- Window in front of a small camera in an underwater lamp housing.
- Outside pressure 6 MPa (600 m of sea water); dry air at 1 bar inside.
- Datum: the housing's front face. The window drops into a 34 mm bore from the front. Behind it the camera's room is 26 mm wide, which leaves a ledge all round.
- The camera's front stands 13 mm behind the datum and must not be touched.
- A flat plate with a 22 mm opening is screwed on the front face and keeps the window in.
- The view must be clear over the full 22 mm.
- 12 a year.

Depth of room and pressure together set the thickness. With the front flush under the cover plate, 12 mm leaves 1 mm to the camera. Over the 26 mm room the bending stress is 1.26 x 6 x (13/12)² = 8.9 MPa, inside the 10 MPa or so usually allowed for cast acrylic under long load, but not by much.

The sea pushes the disc onto its ledge with 6 x 908 mm² = 5.4 kN. Inside the chamfer the ledge offers about 270 mm², so the acrylic bears 20 MPa.

An O-ring of 2 mm cord seals in a groove round the rim, midway through the thickness. That leaves both faces whole and lets the disc settle on the ledge without opening the seal. The disc is 33.9 mm across, for a free fit. Its inner edge has a 1 mm chamfer to lead it into the bore.

Turned from cast rod, it needs its two faces polished and then annealing, some hours at 80 °C and a slow cooling: the stress left by turning would otherwise craze it under load.

The model, in FreeCAD:

```python
"""Pilot port. z = 0 is its inner face, on the ledge 12 behind the housing's front face; z runs outward to the sea."""

import FreeCAD as App
import Part
from FreeCAD import Vector

CORD_DEPTH = 1.5
CORD_WIDTH = 2.65
EDGE = 0.5  # broken edges
PILOT_D = 34
PILOT_T = 12

BREAK, LEAD = EDGE, 1


def half_section(*corners):
    """The half section of a turned piece, from (diameter, z) corners."""
    points = [Vector(d / 2, 0, z) for d, z in corners]
    return Part.Face(Part.makePolygon(points + points[:1]))


def groove(d, root, z, width):
    """The corners of a groove in the diameter d, from z over its signed width."""
    return (d, z), (root, z), (root, z + width), (d, z + width)


d = PILOT_D
thick = PILOT_T

profile = half_section(
    (0, 0),
    (d - 0.1 - 2 * LEAD, 0),
    (d - 0.1, LEAD),
    *groove(d - 0.1, d - 2 * CORD_DEPTH, (thick - CORD_WIDTH) / 2, CORD_WIDTH),
    (d - 0.1, thick - BREAK),
    (d - 0.1 - 2 * BREAK, thick),
    (0, thick),
)

result = profile.revolve(Vector(0, 0, 0), Vector(0, 0, 1), 360)
Part.show(result)
```
